The back half of a prosthetic hand's palm needs a removable cover over its motor and electronics. Twelve are needed a year, for dry indoor use. It carries only handling loads.

Datum: the wrist axis; x toward the thumb, y toward the back of the hand, z toward the fingers.
- Wrist flange: 50 mm across, top at z 51, with M3 threads in its rim at z 47, at 38 and 128 degrees from x. The cuff below ends at z 39.
- Frame: M3 threads facing backward at (-47, 8, 118) and (11, 8, 118).
- Palm shell: meets the cover at y -4. Its outside there spans about x -40 to 29 at z 53, -53 to 38 at z 86, and -61.5 to 25.5 at z 119. On the little finger's side its 2.2 mm wall is cut back from within to 1 mm, as far as y -6, from z 54 to 124.
- Knuckle plate: underside at z 127, x -60.5 to 22.5, back edge at y 10, back corners of 12 mm radius.
- Wiring inside reaches y 17 between z 75 and 105.

The cover closes a curved space and bears almost nothing, so I make it a thin shell in PETG, printed standing on its wrist end. The wall is 2.2 mm, but the flange's bore thins it to about 1.3 mm at z 52, and the top edge is thinner still. At z 75 to 97 the outside stands at y 20.5 in the middle, which leaves about 1.3 mm there between the inner face and the wiring.

The wrist end is a collar with a 50.2 mm bore that sits round the flange, with two M3 screws through it. Two 10 mm bosses reach in to the frame's face at y 8. Their screw heads sit in counterbores, on 4 mm of plastic.

On the little finger's side a lip 1 mm thick reaches 1.8 mm inside the palm shell's wall and keeps the two skins in line. The seam has a 0.2 mm gap. The top edge is cut out round the knuckle plate with 0.2 mm of play. This leaves 1.8 mm of wall at z 130 in the middle, and only about 0.6 mm near x 13. The plate backs that edge while the cover is on; with the cover off it is a weak spot. On the thumb's side the edge is cut off at x 38.1, so that it doesn't end in a thin feather.

The part in build123d (millimetres):

```python
"""Back cover."""

import functools
import math
from bisect import bisect
from itertools import accumulate
from build123d import *

RUN = 0.2  # side play between printed pieces
M3_CLEAR = 3.4
M3_COUNTERBORE = 6.2
CUFF_H = 39
CUFF_RECESS = 2
FLANGE_D = 50
FLANGE_H = 14
FLANGE_Z = CUFF_H - CUFF_RECESS
FLANGE_TOP = FLANGE_Z + FLANGE_H
WRIST_SCREW_Z = 47
WRIST_SCREWS = ((-52, 29, 8), (38, 28, 8), (128, 29, 8), (218, 32, 12))  # round the wrist: angle, radius of the head's seat, length
BOSS_D = 8
PALM = (
    (31, -24, 28.5, -30, 31, 2.0, 0, 0, 12, 13),
    (42, -32.5, 30, -29.5, 29.5, 2.0, 0, 0, 12, 13),
    (53, -40, 29, -28, 26.5, 2.2, 1, 1.5, 12, 13),
    (64, -45.5, 28.5, -27.5, 22, 2.6, 2.5, 4.5, 14, 13),
    (75, -49.5, 31, -27.5, 20.5, 3.2, 3, 6, 16, 13),
    (86, -53, 33, -27.5, 20.5, 3.8, 3, 6, 17, 13),
    (97, -55.5, 32.5, -27.5, 20.5, 4.0, 3, 5.5, 17, 12),
    (108, -58, 29, -27, 20, 4.0, 3.5, 5.5, 16, 9),
    (119, -61.5, 25.5, -26, 17, 4.0, 4, 3.5, 14, 7),
    (130, -64, 25, -24.5, 12, 4.0, 4, 1.5, 12, 7),
    (141, -65.5, 26, -23, 7, 4.0, 4, 0, 12, 7),
)
HOLLOW_X, HOLLOW_SPREAD = -10, 18
PALM_Z, PALM_RIM, PALM_WALL = 41, 127, 2.2
SEAM_Y, SEAM_LAP, SEAM_GAP = -4, 2, 0.2
WRIST_ROUND = 1.5
PALM_SCREW = (-40.5, -25.5, 119)  # seat of the screw below the gap between the little and ring fingers
COVER_SCREWS = ((-47, 12, 118), (11, 12, 118))
COVER_EDGE_X = 38.1  # blunts the cover's edge behind the thumb
THENAR_YAW, THENAR_TILT, THENAR_EDGE, THENAR_DECK = 25, -7, 1.5, 3
THENAR = ((36, 16.4, 88.5, 17.8, 23.5), (30, 15.6, 87.5, 18.6, 26), (23, 13.5, 86.5, 20.2, 29), (15, 10.5, 86, 22, 29), (6, 6, 86, 22, 25))
PLATE_T = 3
PLATE_X = (-60.5, 22.5)
PLATE_BACK = 10
PLATE_CORNER = 12
PLATE_FRONT = 5
PLATE_TOP = PALM_RIM + PLATE_T
FINGERS = {
    "little": (-51, -11, 39, 0, -1, 0.8),
    "ring": (-31.5, -11, 41, 15, 1, 1),
    "middle": (-8.5, -7.5, 43, 15, -1, 1),
    "index": (14.5, -7.5, 40, 15, 1, 1),
}
BEAM_BACK = 8
BASE = (Align.CENTER, Align.CENTER, Align.MIN)


def polar(radius, angle):
    return (radius * math.cos(math.radians(angle)), radius * math.sin(math.radians(angle)))


def thenar_plane(out):
    way = Vector(*polar(1, THENAR_YAW - 90))
    return Plane(way * out, x_dir=(*polar(1, THENAR_YAW), 0), z_dir=way)


STEP_X = (FINGERS["ring"][0] + FINGERS["middle"][0]) / 2


def facing(point, way):
    """The place of a screw or insert whose head looks along way."""
    return Location(Plane(point, z_dir=way))


def hole(start, way, d, depth, **more):
    return {"at": tuple(start), "along": tuple(way), "d": d, "depth": depth, **more}


def drill(holes):
    for h in holes:
        with Locations(facing(h["at"], h["along"])):
            Cylinder(h["d"] / 2, h["depth"], align=BASE, mode=Mode.SUBTRACT)


def span(x0, x1, y0, y1, mode=Mode.ADD):
    with Locations(((x0 + x1) / 2, (y0 + y1) / 2)):
        Rectangle(abs(x1 - x0), abs(y1 - y0), mode=mode)


def block(x0, x1, y0, y1, z0, z1, mode=Mode.ADD):
    with Locations(((x0 + x1) / 2, (y0 + y1) / 2, (z0 + z1) / 2)):
        Box(abs(x1 - x0), abs(y1 - y0), abs(z1 - z0), mode=mode)


def palm_section(row, inset, count=44):
    """A full oval, hollowed in the palm and swelling toward the thumb."""
    z, x0, x1, y0, y1, n, hollow, swell, place, spread = row
    across, out, fine = polar(1, THENAR_YAW), polar(1, THENAR_YAW - 90), []
    for k in range(721):
        c, s = polar(1, 90 + k / 2)
        r = (abs(c) ** n + abs(s) ** n) ** (-1 / n)
        x, y = (x0 + x1) / 2 + (x1 - x0) / 2 * r * c, (y0 + y1) / 2 + (y1 - y0) / 2 * r * s
        front = max(0, -r * s) ** 2
        push = swell * front * math.exp(-(((x * across[0] + y * across[1] - place) / spread) ** 2))
        fine.append(Vector(x + push * out[0], y + push * out[1] + hollow * front * math.exp(-(((x - HOLLOW_X) / HOLLOW_SPREAD) ** 2)), z))
    run = [0, *accumulate((b - a).length for a, b in zip(fine, fine[1:]))]
    points = []
    for k in range(count):
        i = bisect(run, s := run[-1] * k / count) - 1
        way = (fine[i + 1] - fine[i]).normalized()
        points.append(fine[i] + way * (s - run[i]) + Vector(-way.Y, way.X) * inset)
    return Face(Wire([Edge.make_spline(points, periodic=True, parameters=list(range(count + 1)))]))


@functools.cache
def palm_body(inset):
    with BuildPart() as body:
        loft([palm_section(row, inset) for row in PALM])
    return body.part


@functools.cache
def thenar_body(inset):
    with BuildPart() as body:
        for k, (out, across, z, wide, high) in enumerate(THENAR):
            with BuildSketch(thenar_plane(out - (THENAR_DECK if inset and not k else 0))):
                with Locations((across, z)):
                    Ellipse(wide - inset, high - inset, rotation=THENAR_TILT)
        loft()
        if not inset:
            fillet(body.faces().filter_by(GeomType.PLANE).sort_by(Axis.Y)[0].edges(), THENAR_EDGE)
    return body.part


def plate_outline(grow=0):
    with BuildSketch() as plate:
        x0, x1 = PLATE_X[0] - grow, PLATE_X[1] + grow
        span(x0, STEP_X, FINGERS["ring"][1] - PLATE_FRONT - grow, PLATE_BACK + grow)
        span(STEP_X, x1, FINGERS["index"][1] - PLATE_FRONT - grow, PLATE_BACK + grow)
        fillet(plate.vertices().group_by(Axis.Y)[-1], PLATE_CORNER + grow)
        fillet([v for v in plate.vertices() if v.Y < SEAM_Y and abs(v.X - STEP_X) > 1], 1.5)
    return plate.sketch


@functools.cache
def palm_skin():
    """Palm shell and back cover as one, with the collar and bosses that hold them on the flange and the frame."""
    beam_face = FINGERS["ring"][1] - PLATE_FRONT
    with BuildPart() as room:
        add(palm_body(PALM_WALL))
        add(thenar_body(PALM_WALL))
        block(-80, 80, -80, 80, 0, PALM_Z + PALM_WALL, Mode.SUBTRACT)
        for angle, seat, length in WRIST_SCREWS:
            with Locations(Rot(0, 0, angle)):
                block(0, 60, -BOSS_D / 2 - 1, BOSS_D / 2 + 1, PALM_Z, FLANGE_TOP, Mode.SUBTRACT)
        drill([hole((PALM_SCREW[0], beam_face, PALM_SCREW[2]), (0, -1, 0), BOSS_D - 1, 20)])
        drill([hole((x, BEAM_BACK, z), (0, 1, 0), BOSS_D + 2, 20) for x, y, z in COVER_SCREWS])
    with BuildPart() as skin:
        add(palm_body(0))
        add(thenar_body(0))
        block(-80, 80, -80, 80, PALM_Z, PLATE_TOP, Mode.INTERSECT)
        fillet(skin.faces().sort_by(Axis.Z)[0].edges(), WRIST_ROUND)
        add(room.part, mode=Mode.SUBTRACT)
        Cylinder(FLANGE_D / 2 + RUN / 2, FLANGE_TOP + 1, align=BASE, mode=Mode.SUBTRACT)
        for angle, seat, length in WRIST_SCREWS:
            way = (*polar(1, angle), 0)
            drill([hole((0, 0, WRIST_SCREW_Z), way, M3_CLEAR, 50), hole((*polar(seat, angle), WRIST_SCREW_Z), way, M3_COUNTERBORE, 15)])
    return skin.part


def seam_side(inset, y):
    """All behind the seam, and the lap inside the wall on the little finger's side."""
    with BuildPart() as side:
        add(palm_body(inset))
        block(-80, -FLANGE_D / 2 - BOSS_D, y - SEAM_LAP, y + 1, FLANGE_TOP + 3 + y - SEAM_Y, PALM_RIM - 3 - y + SEAM_Y, Mode.INTERSECT)
        block(-80, 80, y, 80, 0, 150)
    return side.part


with BuildPart() as cover:
    add(palm_skin())
    add(seam_side(PALM_WALL / 2 + SEAM_GAP / 2, SEAM_Y + SEAM_GAP), mode=Mode.INTERSECT)
    with BuildSketch(Plane.XY.offset(PALM_RIM - RUN)):
        add(plate_outline(RUN))
    extrude(amount=2 * PLATE_T, mode=Mode.SUBTRACT)
    block(COVER_EDGE_X, 80, -80, 80, 0, 150, Mode.SUBTRACT)
    for seat in COVER_SCREWS:
        drill([hole(seat, (0, -1, 0), M3_CLEAR, 6), hole(seat, (0, 1, 0), M3_COUNTERBORE, 15)])

result = cover.part
```
